We need the outer half of an open-toed shoe upper for a leg brace. A separate inner half meets it at the heel, and a 60 mm wide tongue fills the opening between them over the instep.

The finished upper's outer form, measured from the ankle axis (x toward the toe, y up):

| x | half width | bottom | top |
|---|---|---|---|
| 0 | 38 | −78 | 72 |
| 62 | 41 | −78 | 42 |
| 102 | 45 | −84 | 21 |
| 140 | 47 | −88 | 2 |
| 202 | 40 | −65 | −13 |

The heel seam is at x = −47. The tips of the toes must stay in view, and a stiff foot must go in from above with the shoe wide open. Underneath, the piece is cemented between an insole and the midsole. Two closing straps land on its outside, each drawn by hand with about 50 N. One per brace, 120 a year, sewn and lasted in our own workshop.

Leather of 1.5 mm is cut flat, then pulled over the last and under the insole. It takes the heel's double curve without a mould and holds the seams of the strap tapes.

The edge toward the other half does not follow the shoe's middle. From the heel seam it turns outward by 5.5 degrees. With a mirrored half, the throat is then about 23 mm wide where it starts at the top line, at x = 71, and 38 mm at x = 150. The foot has room to enter, and the 60 mm tongue still lies 11 mm under each edge at x = 150. The same gap runs along underneath, where a filler can level it.

The top line is a straight cut that rises 10 degrees toward the instep, from about 15 mm above the ankle axis at the heel. The toe end is also a straight cut, some 190 mm ahead of the ankle, so the tips of the toes show. Straight edges are easy to bind.

The model, in CadQuery:

```python
"""Outer quarter, in its own axes: the top line runs along x, and the edge toward the other half lies on z = 0.

on_last(QUARTER_TILT, THROAT_ANGLE) places it on the shoe, with x toward the toe and y up from the ankle axis.
"""

import math
import cadquery as cq

UPPER_T = 1.5
HEEL_Y, HEEL_ROUND, LAST_FULLNESS = -78, 34, (2.6, 5)
LAST = [(-50, 37, HEEL_Y, 78, -48), (0, 38, HEEL_Y, 72, -48), (62, 41, HEEL_Y, 42, -50), (102, 45, -84, 21, -57), (140, 47, -88, 2, -62), (168, 45, -83, -6, -59), (202, 40, -65, -13, -47)]
QUARTER_TILT, QUARTER_TOP, QUARTER_TOE = 10, 23, 184  # top line and open toe are straight cuts
HEEL_SEAM_X, THROAT_ANGLE = -47, 5.5  # the quarters meet at the heel and part toward the toe, over the tongue


def section(x, y0, y1, z0, z1, n, mid):
    """The outline across X at x, widest at height mid; n says how full it is above and below."""
    y, half, edges = (y0 + y1) / 2, (y1 - y0) / 2, []
    for high, power in zip((z1 - mid, z0 - mid), n):
        turns = [k * math.pi / 400 for k in range(401)]
        rise = [abs(math.sin(t)) ** (2 / power) if 0 < k < 400 else 0 for k, t in enumerate(turns)]
        fine = [cq.Vector(x, y + half * math.copysign(abs(math.cos(t)) ** (2 / power), math.cos(t)), mid + high * r) for t, r in zip(turns, rise)]
        run = [0]
        for a, b in zip(fine, fine[1:]):
            run.append(run[-1] + (b - a).Length)
        points = [fine[0]]
        for k in range(1, 12):
            s = run[-1] * k / 12
            i = sum(r <= s for r in run) - 1
            points.append(fine[i] + (fine[i + 1] - fine[i]) * ((s - run[i]) / (run[i + 1] - run[i])))
        points.append(fine[-1])
        ways = [cq.Vector(0, 0, way * high).normalized() * (run[-1] / 12) for way in (1, -1)]
        edges.append(cq.Edge.makeSpline(points, tangents=ways, parameters=list(range(13)), scale=False))
    return cq.Wire.assembleEdges(edges)


def even(rows, count=36):
    """Rows at even steps, on curves that pass through the given ones and never overshoot them."""
    steps = [math.hypot(b[0] - a[0], max(abs(v - u) for u, v in zip(a[1:4], b[1:4]))) for a, b in zip(rows, rows[1:])]
    rates = [[(v - u) / h for u, v in zip(a, b)] for a, b, h in zip(rows, rows[1:], steps)]
    slopes = [rates[0], *([2 * p * q / (p + q) if p * q > 0 else 0 for p, q in zip(a, b)] for a, b in zip(rates, rates[1:])), rates[-1]]
    out = []
    for i in range(count):
        s, k = i * sum(steps) / (count - 1), 0
        while k < len(steps) - 1 and s > steps[k]:
            s, k = s - steps[k], k + 1
        t, h = s / steps[k], steps[k]
        out.append([(1 + 2 * t) * (1 - t) ** 2 * a + t * (1 - t) ** 2 * h * p + t * t * (3 - 2 * t) * b + t * t * (t - 1) * h * q for a, b, p, q in zip(rows[k], rows[k + 1], slopes[k], slopes[k + 1])])
    return out


def last_rows(wall):
    """The last, so far inside the upper's outer face, with its heel rounded."""
    x, half, low, high, mid = LAST[0]
    heel = [(x + HEEL_ROUND * (0.7 + 0.3 * f - 0.7 * math.sqrt(1 - f * f)), half * f, mid + (low - mid) * (1 - (1 - f) ** 3 * 0.6), high, mid) for f in (0.18, 0.3, 0.45, 0.6, 0.75, 0.87, 0.95, 1)]
    rows, out = even(heel + LAST[1:]), []
    for k, (x, half, low, high, mid) in enumerate(rows):
        a, b = rows[max(k - 1, 0)], rows[min(k + 1, len(rows) - 1)]
        lean = math.atan2(b[1] - a[1], b[0] - a[0])
        thin = [math.hypot(1, (b[i] - a[i]) / (b[0] - a[0])) if x > 0 else math.cos(lean) for i in (2, 3)]
        out.append((x + wall * math.sin(lean), half - wall * math.cos(lean), low + wall * thin[0], high - wall * thin[1], mid))
    return out


def on_last(tilt, toe=0):
    """The place of a piece that is tilted on the shoe, and turned outward about the heel's seam."""
    turn = cq.Location((HEEL_SEAM_X, 0, 0), (0, 1, 0), -toe)
    return turn * cq.Location((-HEEL_SEAM_X, 0, 0)) * cq.Location((0, 0, 0), (0, 0, 1), tilt)


def last(wall, tilt=0, toe=0):
    """The last, seen from such a piece."""
    place = on_last(tilt, toe) ** -1 * cq.Location((0, 0, 0), (1, 0, 0), -90)
    return cq.Solid.makeLoft([section(x, -half, half, low, high, LAST_FULLNESS, mid).moved(place) for x, half, low, high, mid in last_rows(wall)])


hand = 1

result = (
    cq.Workplane("XY", origin=(QUARTER_TOE - 300 / 2, QUARTER_TOP - 200 / 2, hand * 60 / 2))
    .box(300, 200, 60)
    .intersect(cq.Workplane(obj=last(0, QUARTER_TILT, hand * THROAT_ANGLE)))
    .cut(cq.Workplane(obj=last(UPPER_T, QUARTER_TILT, hand * THROAT_ANGLE)))
)
```
